This link of a camera robot joins a rolling hub to a bending wrist and houses the wrist's two drives.

- Datum: rear face, on the roll axis. The hub enters 6 mm in a 120 mm register and has eight M6 threads on a 90 mm circle.
- Wrist axis: 677 mm ahead, crosswise. The wrist reaches at most 40.5 mm to either side of the middle, and its tool plate sweeps a 105 mm radius.
- Wrist bearings sit in two 92 mm sleeves, which must share one axis.
- A gear case stands on the left cheek, 51 mm from the middle, on four M6 screws and two 6 mm dowels.
- Two drive housings stand on feet 4 mm right of the middle, with servo faces 207 and 382 mm ahead.
- Cables run along the right side. Both sides need access.
- The top takes an M16x1.5 tool socket 526 mm ahead and two M12x1 air fittings 472 and 498 mm ahead, all 36 mm right of the middle. The bottom takes an M10x1 screw plug, 38 mm ahead and 48 mm left.
- Peak bending at the rear: 1,020 N m, in any direction.
- Hosed down; light, as the elbow lifts it; 500 a year.

Access from both sides and bending in any direction lead to an I-beam: top and bottom walls joined by a web, with each side closed by a cover. The web also parts the gearing from the cables, and ribs on it carry the two drive housings.

It is sand-cast in A356. The shape is hollow and curved, so milling it from solid would waste most of the block. Walls and web are 6 mm. Sideways, the weaker way, the two walls give about 35,000 mm³, so 1,020 N m makes some 30 MPa.

The fork is 86 mm wide, which leaves the wrist at least 2.5 mm a side. Its root lies 123 mm behind the wrist axis and clears the tool plate's 105 mm sweep.

Both sleeve seats are roughed first and then finished in one pass of the boring head, so they share an axis. Thirteen M4 screws hold each cover. Their holes are blind, so water has no way in along them. The gear case's four screw holes and two dowel holes run through the cheek into the open fork, so its screws and dowels go in with a locking sealant, which closes them.

CAD program (CadQuery, mm):

```python
"""Forearm. x runs forward along the roll axis, y to the left and z up; the rear face lies at x = 188."""

import math
import cadquery as cq

FOREARM_L = 865
DRAFT = math.tan(math.radians(1.5))
STOCK = 3  # left on castings where they are machined
PITCH = {3: 0.5, 4: 0.7, 5: 0.8, 6: 1, 8: 1.25, 10: 1.5, 12: 1.75, 16: 2}
CLEARANCE = {3: 3.4, 4: 4.5, 5: 5.5, 6: 6.6, 8: 9, 10: 11, 16: 18}
FORE_X, FORE_A, FORE_B, WRIST_GAP = 188, 72, -60, 43  # root face; the two cover faces; half the fork's gap
FORE_ROWS = [(FORE_X - STOCK, -79, 79, 79, 2), (200, -79, 79, 80, 2), (235, -77, 77, 106, 2.8), (300, -72, 72, 122, 3.6), (380, -69, 69, 125, 4),
             (660, -69, 69, 125, 4), (780, -65, 65, 125, 4), (FOREARM_L + 61, -61, 61, 125, 4)]  # x, z from, z to, half width, fullness
FORK_ROOT, ROOT_SEAT = 742, FORE_X + 6
FORE_RIM = [(224, -18, 20), (262, -34, 30), (660, -24, 40), (FOREARM_L, 0, 56), (660, 24, 40), (262, 34, 30), (224, 18, 20)]
FORE_SCREWS = [(FOREARM_L + 51.5, 0), *((x, s * z) for x, z in [(249, 56), (345, 59.5), (480, 59.5), (600, 59.5), (706, 57.7), (812, 53.6)] for s in (1, -1))]
FORE_WALL, FORE_FLANGE, FORE_TIES = 6, 10, {"middle": (445, -42, 0), "front": (595, -42, 0)}
FORE_LUG = 15  # below the joint faces: the lugs keep the holes of the covers' screws blind
WEB_X, WEB_Y = 300, -17  # where the shear web begins, and its face on the cable side
FORE_PLUG, TOOL_SOCKET, AIR_OUTLETS = (226, 48), (714, -36), [(660, -36), (686, -36)]  # x, y
HYPOID_OFFSETS = {"J5": 21, "J6": -19}
BLOCK_AT = 85
PINION_Y = 67
CHEEK_FLOOR = 51
CABLE_FLOOR = 56
J5_DRIVE_X = 395
J6_DRIVE_X = 570
X, Y, Z = cq.Vector(1, 0, 0), cq.Vector(0, 1, 0), cq.Vector(0, 0, 1)
LEVEL = cq.Location(cq.Plane(cq.Vector(0, 0, 0), X, -Y))  # rows along x, parted at y = 0


def side(y):
    return cq.Plane.named("XZ", (0, y, 0))


def level(z):
    return cq.Plane.named("XY", (0, 0, z))


def across(x):
    return cq.Plane.named("YZ", (x, 0, 0))


def band(circles, inset=0.0):
    """The arcs (start, middle, end) of a taut band that runs anticlockwise round circles."""
    circles = [(x, y, r - inset) for x, y, r in circles]
    ways = [math.atan2(b[1] - a[1], b[0] - a[0]) - math.acos((a[2] - b[2]) / math.dist(a[:2], b[:2])) for a, b in zip(circles, circles[1:] + circles[:1])]
    arcs = []
    for (x, y, r), start, end in zip(circles, ways[-1:] + ways, ways):
        turn = (end - start) % math.tau
        arcs.append([(x + r * math.cos(start + f * turn), y + r * math.sin(start + f * turn)) for f in (0, 0.5, 1)])
    return arcs


def outline(circles, plane, inset=0.0):
    sketch = cq.Workplane(plane)
    if len(circles) == 1:
        x, y, r = circles[0]
        return sketch.moveTo(x, y).circle(r - inset)
    arcs = band(circles, inset)
    sketch = sketch.moveTo(*arcs[-1][2])
    for start, middle, end in arcs:
        sketch = sketch.lineTo(*start).threePointArc(middle, end)
    return sketch.close()


def oblong(x0, x1, y0, y1, r):
    return [(x0 + r, y0 + r, r), (x1 - r, y0 + r, r), (x1 - r, y1 - r, r), (x0 + r, y1 - r, r)]


def slab(circles, a, b, inset=0.0, planes=side):
    """An outline extruded from level a to level b."""
    start, end = planes(a), planes(b)
    return outline(circles, start, inset).extrude((end.origin - start.origin).dot(start.zDir))


def drafted(circles, a, b, slope=DRAFT):
    """An outline that has its size at level b and widens toward level a."""
    wires = [outline(circles, side(a), -slope * abs(b - a)).val(), outline(circles, side(b)).val()]
    return cq.Workplane(obj=cq.Solid.makeLoft(wires, True))


def parted(circles, half, slope=DRAFT):
    """An outline across a casting, drafted both ways from the parting at y = 0."""
    wires = [outline(circles, side(y), -slope * (half - abs(y))).val() for y in (-half, 0, half)]
    return cq.Workplane(obj=cq.Solid.makeLoft(wires, True))


def section(x, y0, y1, z0, z1, n, slope):
    """A rounded section at x. n: 2 an ellipse, 3 full, 6 nearly square. Both halves lean in from z = 0 by slope."""
    y, half, edges = (y0 + y1) / 2, (y1 - y0) / 2, []
    for high in (z1, z0):
        lean = min(slope * abs(high), 0.6 * half)
        turns = [k * math.pi / 400 for k in range(401)]
        rise = [abs(math.sin(t)) ** (2 / n) if 0 < k < 400 else 0 for k, t in enumerate(turns)]
        fine = [(y + (half - lean * r) * math.copysign(abs(math.cos(t)) ** (2 / n), math.cos(t)), high * r) for t, r in zip(turns, rise)]
        run = [0]
        for a, b in zip(fine, fine[1:]):
            run.append(run[-1] + math.dist(a, b))
        points = [fine[0]]
        for k in range(1, 12):
            s = run[-1] * k / 12
            i = sum(v <= s for v in run) - 1
            points.append([u + (v - u) * (s - run[i]) / (run[i + 1] - run[i]) for u, v in zip(fine[i], fine[i + 1])])
        points.append(fine[-1])
        ways = [cq.Vector(0, -lean, way * high).normalized() * (run[-1] / 12) for way in (1, -1)]
        edges.append(cq.Edge.makeSpline([cq.Vector(x, *p) for p in points], ways, parameters=list(range(13)), scale=False))
    return cq.Wire.assembleEdges(edges)


def rounded(row, depth):
    """Rows that close an end over depth, as a barrel about the pull."""
    x, y0, y1, z0, z1, n = row
    y, rows = (y0 + y1) / 2, []
    for f in (0.12, 0.2, 0.3, 0.4, 0.5, 0.6, 0.7, 0.8, 0.87, 0.93, 0.97, 0.99, 1):
        wide = 1 - (1 - f) ** 4 * 1.3
        rows.append((x + depth * (1 - math.sqrt(1 - f * f)), y + (y0 - y) * f, y + (y1 - y) * f, z0 * wide, z1 * wide, n))
    return rows


def even(rows):
    """Rows at even steps, on curves that pass through the given ones and never overshoot them."""
    steps = [math.hypot(b[0] - a[0], max(abs(v - u) for u, v in zip(a[1:5], b[1:5]))) for a, b in zip(rows, rows[1:])]
    rates = [[(v - u) / h for u, v in zip(a, b)] for a, b, h in zip(rows, rows[1:], steps)]
    slopes = [rates[0], *([2 * p * q / (p + q) if p * q > 0 else 0 for p, q in zip(a, b)] for a, b in zip(rates, rates[1:])), rates[-1]]
    out, n = [], min(max(round(sum(steps) / 20), 20), 40)
    for i in range(n):
        s, k = i * sum(steps) / (n - 1), 0
        while k < len(steps) - 1 and s > steps[k]:
            s, k = s - steps[k], k + 1
        t, h = s / steps[k], steps[k]
        out.append([(1 + 2 * t) * (1 - t) ** 2 * a + t * (1 - t) ** 2 * h * p + t * t * (3 - 2 * t) * b + t * t * (t - 1) * h * q
                    for a, b, p, q in zip(rows[k], rows[k + 1], slopes[k], slopes[k + 1])])
    return out


def body(rows, wall=0.0, end=0.0):
    """A smooth solid through rows; with wall, the room inside it. end: the depth over which the front is closed."""
    rows = [(x, a, b, -w, w, n) for x, a, b, w, n in rows]

    def rate(k, i):
        before, after = rows[max(k - 1, 0)], rows[min(k + 1, len(rows) - 1)]
        return (after[i] - before[i]) / (after[0] - before[0])

    rows = [(r[0], *(r[i] + wall * math.hypot(1, rate(k, i)) * (1 if i % 2 else -1) for i in range(1, 5)), r[5]) for k, r in enumerate(rows)]
    if end:
        rows = rows[:-1] + rounded((rows[-1][0] - wall, *rows[-1][1:]), wall - end)[::-1]
    rows = even(rows)
    wires = [section(*r, DRAFT * min(math.hypot(1, max(abs(rate(k, 1)), abs(rate(k, 2)))), 4)).moved(LEVEL) for k, r in enumerate(rows)]
    return cq.Workplane(obj=cq.Solid.makeLoft(wires))


def block(x0, x1, y0, y1, z0, z1):
    return cq.Workplane("XY").box(x1 - x0, y1 - y0, z1 - z0, centered=False).translate((x0, y0, z0))


def tie_post(at, height, width=12):
    """A headed finger that lies along a bundle and takes its tie."""
    finger = (
        slab(oblong(-width / 2, width / 2, -22, -10, 3), 7, height)
        .union(block(-4, 4, 7, 14, -16, 8))
        .union(slab(oblong(-8, 8, 7, 14, 2), 7, 14))
    )
    return cq.Workplane(obj=finger.val().moved(cq.Location(cq.Plane(cq.Vector(*at), -Z, X))))


def on(plane, points):
    return [plane.toWorldCoords(p) for p in points]


def ring(pcd, n):
    return [(pcd / 2 * math.cos(math.tau * k / n), pcd / 2 * math.sin(math.tau * k / n)) for k in range(n)]


def grid(xs, ys):
    return [(x, y) for x in xs for y in ys]


def turned(up, at, profile):
    """The room of a turned tool that comes down against up at each point; profile: radius, height."""
    tool = cq.Workplane("XZ").polyline(profile).close().revolve(360, (0, 0, 0), (0, 1, 0)).val()
    return cq.Workplane("XY").newObject([tool.moved(cq.Location(cq.Plane(cq.Vector(p), normal=up))) for p in at])


def drilled(up, at, d, depth, sink=None):
    """sink: diameter and height of the room above the hole."""
    top = [(0, sink[1]), (sink[0] / 2, sink[1]), (sink[0] / 2, 0)] if sink else [(0, 0)]
    return turned(up, at, [*top, (d / 2, 0), (d / 2, -depth), (0, -depth)])


def tapped(up, at, m, depth, blind=True, sink=None):
    """A blind thread ends in the hole of the tap's drill."""
    if not blind:
        return drilled(up, at, m, depth, sink)
    r, end = round(m - PITCH[m] + 0.01, 1) / 2, -depth - 2.5 * PITCH[m]
    return turned(up, at, [(0, 0), (m / 2, 0), (m / 2, -depth), (r, -depth), (r, end), (0, end - r * math.tan(math.radians(20)))])


def bored(up, at, d, depth, lead=0):
    """A seat has a lead-in."""
    top = [(d / 2 + lead, 0), (d / 2, -lead)] if lead else [(d / 2, 0)]
    return turned(up, [at], [(0, 0), *top, (d / 2, -depth), (0, -depth)])


def faced(up, plane, rim, depth=STOCK):
    return outline(rim, plane).extrude((depth + 1) * up.dot(plane.zDir))


def forearm_slot(wall=0):
    return slab(oblong(FORK_ROOT, 960, -WRIST_GAP, WRIST_GAP, 10), -100, 100, -wall, level)


HOUSING_FOOT = grid((-14, 14), [12])
HOUSING_DOWELS = grid((-20, 20), [19])
DRIVES = {"J5": (J5_DRIVE_X, HYPOID_OFFSETS["J5"]), "J6": (J6_DRIVE_X, HYPOID_OFFSETS["J6"])}  # x of the servo's face, z of the shaft
RIB_Y = PINION_Y - 71
FORE_AREA = oblong(FORE_X + 15, 945, -84, 84, 42)
CASE_SEAT = cq.Plane(cq.Vector(FOREARM_L, CHEEK_FLOOR, 0), -X, Y)  # of the wrist's gear case
CASE_SCREWS, CASE_DOWELS = grid([38], (-37.5, 37.5)) + grid([62], (-39.5, 39.5)), grid([50], (-40, 40))
SLEEVE_D = 92
SLEEVE_FLANGE = 2
SLEEVE_CORE, SLEEVE_SEAT = SLEEVE_D - 2 * STOCK, (FOREARM_L, CHEEK_FLOOR - SLEEVE_FLANGE, 0)


def under_drives(y, points):
    return [cq.Vector(x - u, y, z + v) for x, z in DRIVES.values() for v, u in points]


FORE_CUTS = {
    "root face": faced(-X, across(FORE_X), [(0, 0, 86)]),
    "root register": bored(-X, (FORE_X, 0, 0), 120, ROOT_SEAT - FORE_X, 0.5),
    "root bore": bored(-X, (ROOT_SEAT, 0, 0), 66, 14),
    "root screw seat": bored(-X, (ROOT_SEAT + 11, 0, 0), 108, STOCK),
    "root screws": drilled(-X, on(across(ROOT_SEAT), ring(90, 8)), CLEARANCE[6], 11),
    "gear side": faced(Y, side(FORE_A), FORE_AREA),
    "gear side floor": bored(Y, (FOREARM_L, FORE_A, 0), 95, FORE_A - CHEEK_FLOOR + SLEEVE_FLANGE),
    "gear side bore": bored(Y, SLEEVE_SEAT, SLEEVE_D - 0.4, SLEEVE_SEAT[1] - WRIST_GAP + 1),
    "cable side bore": bored(Y, (FOREARM_L, 1 - WRIST_GAP, 0), SLEEVE_D - 0.4, 14),
    "cable side floor": bored(Y, (FOREARM_L, SLEEVE_FLANGE - CABLE_FLOOR, 0), 95, 14),
    "sleeve seats": bored(Y, SLEEVE_SEAT, SLEEVE_D, SLEEVE_SEAT[1] + CABLE_FLOOR),
    "case seat": faced(Y, CASE_SEAT, [(0, 0, 47.4), *((BLOCK_AT, z, 8.5) for z in (-39, 39))], FORE_A - CHEEK_FLOOR),
    "case screws": tapped(Y, on(CASE_SEAT, CASE_SCREWS), 6, CHEEK_FLOOR - WRIST_GAP, False),
    "case dowels": drilled(Y, on(CASE_SEAT, CASE_DOWELS), 6, CHEEK_FLOOR - WRIST_GAP),
    "housing dowels": drilled(Y, under_drives(RIB_Y, HOUSING_DOWELS), 6, RIB_Y - WEB_Y),
    **{f"{name} housing seat": faced(Y, side(RIB_Y), oblong(x - 32, x + 6, z - 33, z + 33, 8.5)) for name, (x, z) in DRIVES.items()},
    "gear cover screws": tapped(Y, on(side(FORE_A), FORE_SCREWS), 4, 10.5),
    "cable side": faced(-Y, side(FORE_B), FORE_AREA),
    "housing screws": drilled(-Y, under_drives(RIB_Y - 10, HOUSING_FOOT), CLEARANCE[5], 10, (11, 3)),
    "cable cover screws": tapped(-Y, on(side(FORE_B), FORE_SCREWS), 4, 10.5),
    "tool socket": tapped(Z, on(level(66), [TOOL_SOCKET]), 16, 10, False, (24, 4)),
    "air outlets": tapped(Z, on(level(66), AIR_OUTLETS), 12, 10, False, (21, 4)),
    "plug": tapped(-Z, on(level(-63), [FORE_PLUG]), 10, 9, False, (18, 12))}


def forearm_skin():
    skin = body(FORE_ROWS, end=61).intersect(parted(oblong(FORE_X + 1, 1000, -200, 200, 10), 148))
    for y, s in ((FORE_A, 1), (FORE_B, -1)):
        skin = skin.cut(drafted(oblong(FORE_X + 13, 1000, -150, 150, 10), y + s * 80, y + s * STOCK, slope=0.05))
    return skin


def forearm_web():
    """It joins top and bottom, with a notch for the cables from the hub and a window under each servo's sockets."""
    web = slab(oblong(WEB_X, FORK_ROOT, -75, 75, 3), WEB_Y, WEB_Y + FORE_WALL)
    for window in [oblong(WEB_X - 40, WEB_X + 50, -24, 24, 20), *(oblong(x + 68, x + 122, z - 16, z + 16, 10) for x, z in DRIVES.values())]:
        web = web.cut(slab(window, WEB_Y, WEB_Y + FORE_WALL))
    return web


def forearm_core():
    # An I-beam that is open to both covers, with a rib on its web under each drive
    core = (
        body(FORE_ROWS[:-1], FORE_WALL)
        .intersect(block(FORE_X + 15, FORK_ROOT - FORE_WALL, FORE_B + FORE_FLANGE, FORE_A - FORE_FLANGE, -90, 90))
        .union(slab(FORE_RIM, FORE_B - 30, FORE_A + 30, 9))
    )
    bosses = [forearm_slot(FORE_WALL + 1), forearm_web(), slab([(0, 0, 53)], FORE_X, ROOT_SEAT + 11 + STOCK, planes=across),
              slab([(FOREARM_L, 0, 53)], -CABLE_FLOOR - 1, 0),
              slab(oblong(FOREARM_L - BLOCK_AT + 1, FOREARM_L + 53, -58, 58, 4), CHEEK_FLOOR - 5, CHEEK_FLOOR + STOCK),
              *(slab(oblong(x - 28, x - 1, WEB_Y + 1, RIB_Y - 1, 3), -70, 70, planes=level) for x, _ in DRIVES.values()),
              *(slab(oblong(x - 25, x - 4, z - 29, z + 29, 4), RIB_Y - 4, RIB_Y + STOCK) for x, z in DRIVES.values()),
              *(tie_post(at, WEB_Y + 1 - at[1]) for at in FORE_TIES.values()),
              *(slab([(x, z, 5), (x, 1.3 * z, 5)], y, y - math.copysign(FORE_LUG + STOCK, y)) for x, z in FORE_SCREWS[1:-2] for y in (FORE_A + STOCK, FORE_B - STOCK)),
              slab(oblong(644, 740, -55, WEB_Y + 3, 6), 56, 70, planes=level), slab([(*FORE_PLUG, 12)], -54, -80, planes=level)]
    for boss in bosses:
        core = core.cut(boss)
    core = core.union(slab([(0, 0, 30)], FORE_X - 30, FORE_X + 30, planes=across))
    for s in (1, -1):
        core = core.union(slab([(FOREARM_L, 0, SLEEVE_CORE / 2)], s * WRIST_GAP, s * (WRIST_GAP + 20)))
    return core


piece = forearm_skin().cut(forearm_slot()).cut(forearm_core())
for tool in FORE_CUTS.values():
    piece = piece.cut(tool, clean=False)

result = piece
```
